A standard servo stands upright inside the drum of a robot arm's turntable, and something must carry its two ears. Design that support; one goes under each ear, so 400 a year.

The datum is the servo's output axis. Its ear holes lie 14 mm ahead and 34 mm behind, in pairs 10 mm apart across. The case, 20 mm wide, ends 10.15 mm ahead and 30.15 mm behind. The ears' underside must stand 25 mm above a 4 mm base plate, which has 3.4 mm holes directly below the ear holes. The ears are 2.5 mm thick, and M3 screws are used throughout.

The drum's wall is at a radius of 40 mm. The servo gives up to 3.5 N m about its axis and carries no other load. It's dry in there.

Between the case and the middle of the ear holes there are only 3.85 mm at each end, so the support must be thin along the servo. Across it, the full 20 mm of the case is free. That suits a short piece of flat bar.

I take 25 x 6 mm bar in 6061-T6 and saw it into 20 mm lengths. The bar's width becomes the height, so the face that sets the servo's level is never sawn. At 6 mm thick it clears the case by 0.85 mm, and its corners stay inside the drum.

The torque pushes each support sideways with 3.5 / 0.048 = 73 N, along its broad way. At the foot that is 73 × 25 / 400 = under 5 MPa.

Both ends have two M3 threads, 7 mm deep and 10 mm apart, in line with the holes above and below. In a dry drum bare aluminium will do.

The part in CadQuery (millimetres):

```python
"""Servo pillar. Stands under one ear of the turntable's servo, edge-on to the push of its torque.
x runs along the servo, y across it and z up; the origin is the middle of the pillar's foot, 14 mm ahead of the output axis or 34 mm behind it."""

from math import radians, tan
import cadquery as cq

PITCH = {2: 0.4, 2.5: 0.45, 3: 0.5, 4: 0.7, 5: 0.8, 6: 1, 8: 1.25}
CORE = {2: 1.6, 2.5: 2.05, 3: 2.5, 4: 3.3, 5: 4.2, 6: 5, 8: 6.8}
SERVO_W = 20
SERVO_HOLES = [(x, y) for x in (-34, 14) for y in (-5, 5)]  # 48 x 10, about the spline
PILLAR_H = 25
PILLAR_T = 6
PILLAR_THREAD = 7


def core_depth(d, depth):
    """A tap's hole is drilled three pitches deeper than its thread."""
    return depth + 3 * PITCH[d]


def tapped(d, depth):
    """A blind metric thread down from z = 0, with the tap drill's hole below it."""
    r, deep = CORE[d] / 2, core_depth(d, depth)
    return (
        cq.Workplane("XZ")
        .polyline([(0, 0), (d / 2, 0), (d / 2, -depth), (r, -depth), (r, -deep), (0, -deep - r / tan(radians(59)))])
        .close()
        .revolve(360, (0, 0), (0, 1))
    )


PILLAR_Y = sorted({y for _, y in SERVO_HOLES})

p = cq.Workplane("XY").box(PILLAR_T, SERVO_W, PILLAR_H, centered=(True, True, False))
down = tapped(3, PILLAR_THREAD)
up = down.rotate((0, 0, 0), (1, 0, 0), 180)
for y in PILLAR_Y:
    p = p.cut(up.translate((0, y, 0))).cut(down.translate((0, y, PILLAR_H)))

result = p
```
